This link turns on a robot's base and carries the shoulder joint on its side. Heights run up the vertical axis from the gap above the base; 0° points to the side joint.

1. A drive cartridge enters from below: 146 mm register up to a seat at height 32, twelve M4 screws on a 138 mm circle from 15°, tightened to 3.8 N m, and a 5 mm pin on it at 150°. Above the seat it measures 117 mm across, and wires pass beside it. Round the register, an O-ring of 146 mm bore and 1.5 mm cord lies on the cartridge's rim at height 9.5; the link's lower face closes it to 1.2 mm.
2. The side joint's axis lies at height 90.5. Its spigot, 142 mm across and 18 long, enters from a plane 98 mm out, with twelve radial M6 threads 8.9 mm in, from 15° off vertical, and a 4 mm pin projecting 5 mm at radius 65.5, level, towards 270°. A 1.5 mm band covers the screws, flush at 158 mm.
3. A cap closes the top: four M3 screws on a 116 mm circle from 45°, at height 176.5; O-ring of 130 mm bore.
4. A heat block needs two M3 threads at that height, radius 55.5, 258°, 10 mm apart.
5. Peak 346 N m at either joint; 400 a year.

Two large bores meet at a right angle inside one light shell. A cored sand casting in A356 gives that hollow directly, with walls of about 4.5 mm; only the three mouths are machined.

The barrel is 158 mm across. Inside it a ledge 12 mm thick runs all round and takes the cartridge's screws. At 3.8 N m each M4 pulls about 4.75 kN, so the joint grips with 12 × 4.75 kN × 0.15 × 0.069 m = 590 N m, against 346.

The branch widens to 158 mm at its end. There the socket is bored to 142 mm, and the band's seat is turned to 155 mm, which leaves 6.5 mm of wall for the countersinks. These lie 9 mm in, 0.1 deeper than the threads, so the screws draw the spigot home.

At the top, lugs 11 mm deep take the cap's screws, and a ledge of the same depth takes the heat block, so the casting itself sheds the heat. A short 130 mm spigot centres the O-ring.

The part in CadQuery (millimetres):

```python
"""Shoulder housing."""

import math
import cadquery as cq

SHOULDER_HEIGHT = 152.5
BASE_HEIGHT = 62  # to the gap of axis 1
SHOULDER_BRANCH = 98
SHOULDER_HUB = SHOULDER_HEIGHT - BASE_HEIGHT
SUNK_HEAD = 13.44  # ISO 10642, M6
CLEARANCE = 6.6  # ISO 273, medium, M6
LEAD, SUNK = 0.5, 0.3  # lead-in chamfer; a countersunk head below a round face
DOWELS, DOWEL_PLAY = {4: 10, 5: 12}, 0.03  # ISO 2338, diameter: length; pressed half way into one piece, sliding in the other
DOWEL_D = 4
RACE_Z = 8
SLIDE_LIP = 1.5
MOUNT_THICKNESS = 12
SEAL_GAP = 1.2
BAND = 1.5
HOUSING_FACE = RACE_Z + SLIDE_LIP + SEAL_GAP
HEAT_AIR = 1
HEAT_ANGLE = 258
HEAT_SCREWS = 10
HEAT_FOOT_R = 3.8
WALL = 4.5
CAP_WALL = 2
CAP_SPIGOT = 2.5
LUG_R = 4.5
LUG_DEPTH = 11
SHOULDER_NECK = [(0, 70), (40, 73), (78, 79)]

# The joint's sizes; z runs from the gap toward the cap
r, length, cap_depth, lug_r = 79, 206, 32, 58
dome = [(40, 0), (56, 14), (68, 30), (75.5, 49), (78, 62), (79, 80)]
count, spigot_r, spigot, rim, pin = 12, 71, 18, 11, 5
race_out, shell_r, shell_step, mount_screw = 65, 73, 32, 4
ring_r, pillar_r = 55, 46.5
seam_z = length - cap_depth
lug_z = seam_z + CAP_SPIGOT
mount_r = (race_out + shell_r) / 2
gear_case_r = ring_r + mount_screw - 0.5
dowel_r = spigot_r - rim / 2
bracket_r = pillar_r + 5


def polar(r, angle):
    return r * math.cos(math.radians(angle)), r * math.sin(math.radians(angle))


def circle_of(r, count, first=0):
    return [polar(r, first + 360 * k / count) for k in range(count)]


def spread(first, last, count):
    return [first + (last - first) * k / count for k in range(count + 1)]


def through(rows):
    """A smooth curve through rows (x, a) that never overshoots them: x gives a."""
    xs = [row[0] for row in rows]
    rates = [(b[1] - a[1]) / (b[0] - a[0]) for a, b in zip(rows, rows[1:])]
    slopes = [rates[0], *(2 * p * q / (p + q) if p * q > 0 else 0 for p, q in zip(rates, rates[1:])), rates[-1]]

    def at(x):
        k = min(max(sum(u <= x for u in xs) - 1, 0), len(xs) - 2)
        h = xs[k + 1] - xs[k]
        t = min(max((x - xs[k]) / h, 0), 1)
        a, b, p, q = rows[k][1], rows[k + 1][1], slopes[k], slopes[k + 1]
        return (1 + 2 * t) * (1 - t) ** 2 * a + t * (1 - t) ** 2 * h * p + t * t * (3 - 2 * t) * b + t * t * (t - 1) * h * q
    return at


girth = through(SHOULDER_NECK)
dome_at = through([(d, radius) for radius, d in dome])


def dome_r(z):
    return dome_at(length - z)


cap_spigot_r = round(2 * (dome_r(lug_z + 1) - CAP_WALL - 0.4)) / 2
mouth_r = cap_spigot_r - 2.5


def turned(profile):
    """A profile of (r, z), revolved about the barrel's axis."""
    return cq.Workplane("XZ").polyline(profile).close().revolve(360, (0, 0, 0), (0, 1, 0))


def branch(wall, beyond):
    """A branch: its neck, less the wall, then straight lines through (x, radius) to its end."""
    first, last = SHOULDER_NECK[0][0], SHOULDER_NECK[-1][0]
    curve = []
    for x in spread(first, min(last, beyond[0][0] - wall), 6):
        slope = girth(x + 0.5) - girth(x - 0.5)
        curve.append((x, SHOULDER_HUB + girth(x) - wall * math.hypot(1, slope)))
    section = cq.Workplane("XZ").moveTo(*curve[0]).spline(curve[1:], includeCurrent=True)
    for x, radius in beyond:
        section = section.lineTo(x, SHOULDER_HUB + radius)
    return (
        section.lineTo(beyond[-1][0], SHOULDER_HUB)
        .lineTo(first, SHOULDER_HUB)
        .close()
        .revolve(360, (0, SHOULDER_HUB, 0), (1, SHOULDER_HUB, 0))
    )


def housing_body():
    """The outside as it is cast."""
    crown = [(radius, length - d) for radius, d in dome[:0:-1]]
    barrel = (
        cq.Workplane("XZ")
        .moveTo(*crown[0])
        .spline(crown[1:], tangents=[(0, 1), (-1, 1.2)], includeCurrent=True)
        .lineTo(0, crown[-1][1])
        .lineTo(0, HOUSING_FACE)
        .lineTo(r, HOUSING_FACE)
        .close()
        .revolve(360, (0, 0, 0), (0, 1, 0))
        .rotate((0, 0, 0), (0, 0, 1), 180)
        .cut(cq.Workplane("XY", origin=(0, 0, lug_z)).circle(r + 1).extrude(cap_depth))
    )
    return barrel.union(branch(0, [(SHOULDER_BRANCH, r)]))


def housing_room(past=1):
    """The hollow, running so far past the three mouths."""
    ledge, throat = shell_step + MOUNT_THICKNESS, gear_case_r + 1.5
    wall = [(dome_r(z) - WALL - 0.3, z) for z in spread(length - dome[-1][1], seam_z - 5, 3)]
    floor, collar = SHOULDER_BRANCH - spigot, spigot_r - rim - 1
    room = branch(WALL, [(floor - 7, collar), (floor, collar), (floor, spigot_r), (SHOULDER_BRANCH + past, spigot_r)])
    room = room.cut(cq.Workplane("XY").circle(r - 1).extrude(ledge))  # the seat and its ledge run all round
    room = room.union(
        turned([
            (0, HOUSING_FACE - past), (shell_r, HOUSING_FACE - past), (shell_r, shell_step),
            (throat, shell_step), (throat, ledge), (wall[0][0], ledge), *wall, (mouth_r, seam_z - 1),
            (mouth_r, lug_z + past), (0, lug_z + past),
        ]).rotate((0, 0, 0), (0, 0, 1), 180)
    )
    lugs = (  # lugs for the cap's screws
        cq.Workplane("XY", origin=(0, 0, lug_z - LUG_DEPTH))
        .polarArray(lug_r + 10, 45, 360, 4)
        .slot2D(20 + 2 * LUG_R, 2 * LUG_R)
        .extrude(LUG_DEPTH + past)
    )
    heat_ledge = (  # ledge for the heat block
        cq.Workplane("XY")
        .box(30, HEAT_SCREWS + 2 * HEAT_FOOT_R, LUG_DEPTH + past, centered=(False, True, False))
        .edges("|Z")
        .fillet(2)
        .translate((bracket_r + HEAT_AIR, 0, lug_z - LUG_DEPTH))
        .rotate((0, 0, 0), (0, 0, 1), HEAT_ANGLE)
    )
    return room.cut(lugs).cut(heat_ledge)


part = housing_body().cut(housing_room())
part = part.cut(turned([(cap_spigot_r, seam_z), (r, seam_z), (r, length), (cap_spigot_r, length)]))
part = part.cut(cq.Solid.makeCone(shell_r + LEAD, shell_r - LEAD, 2 * LEAD, cq.Vector(0, 0, HOUSING_FACE)))

# Cartridge screws and dowel
seat = cq.Workplane("XY", origin=(0, 0, shell_step))
part = part.cut(seat.pushPoints(circle_of(mount_r, count, 180 / count)).circle(mount_screw / 2).extrude(MOUNT_THICKNESS))
part = part.cut(
    cq.Workplane("XY", origin=(0, 0, shell_step))
    .pushPoints([polar(mount_r, 180 - 360 / count)])
    .circle(pin / 2)
    .extrude(DOWELS[pin] / 2 + 1)
)

# Tapped M3 holes in the lugs and the heat block's ledge
c, n = polar(1, HEAT_ANGLE)
heat_r = bracket_r + 4
heat_block_points = [(heat_r * c - y * n, heat_r * n + y * c) for y in (-HEAT_SCREWS / 2, HEAT_SCREWS / 2)]
lug_points = circle_of(lug_r, 4, 45) + heat_block_points
for d, depth in ((3, 7), (2.5, 8.5)):
    part = part.cut(cq.Workplane("XY", origin=(0, 0, lug_z)).pushPoints(lug_points).circle(d / 2).extrude(-depth))

# The socket's band seat and lead-in
floor, band_r = SHOULDER_BRANCH - spigot, r - BAND
part = part.cut(
    cq.Workplane("YZ", origin=(floor, 0, SHOULDER_HUB)).circle(r + 1).circle(band_r).extrude(spigot + 1)
)
part = part.cut(
    cq.Solid.makeCone(
        spigot_r - LEAD, spigot_r + LEAD, 2 * LEAD,
        cq.Vector(SHOULDER_BRANCH - 2 * LEAD, 0, SHOULDER_HUB), cq.Vector(1, 0, 0),
    )
)

# The socket's dowel hole
slide_r, lead, depth = (DOWEL_D + DOWEL_PLAY) / 2, 0.3, DOWELS[DOWEL_D] / 2 + 1
part = part.cut(
    cq.Workplane("XY", origin=(floor, -dowel_r, SHOULDER_HUB))
    .polyline([(0, 0), (0, slide_r + lead), (-lead, slide_r), (-depth, slide_r), (-depth, 0)])
    .close()
    .revolve(360, (0, 0, 0), (1, 0, 0))
)

# The socket's ring of countersunk screws
screw_r, top, depth = CLEARANCE / 2, 2 * LEAD, band_r - spigot_r + 1
head = SUNK_HEAD / 2 + SUNK + top
screw = (
    cq.Workplane("XZ", origin=(SHOULDER_BRANCH - spigot / 2, 0, SHOULDER_HUB + band_r))
    .polyline([(0, top), (head, top), (screw_r, top - head + screw_r), (screw_r, -depth), (0, -depth)])
    .close()
    .revolve(360, (0, 0, 0), (0, 1, 0))
)
for k in range(count):
    part = part.cut(screw.rotate((0, 0, SHOULDER_HUB), (1, 0, SHOULDER_HUB), (k + 0.5) * 360 / count))

result = part
```
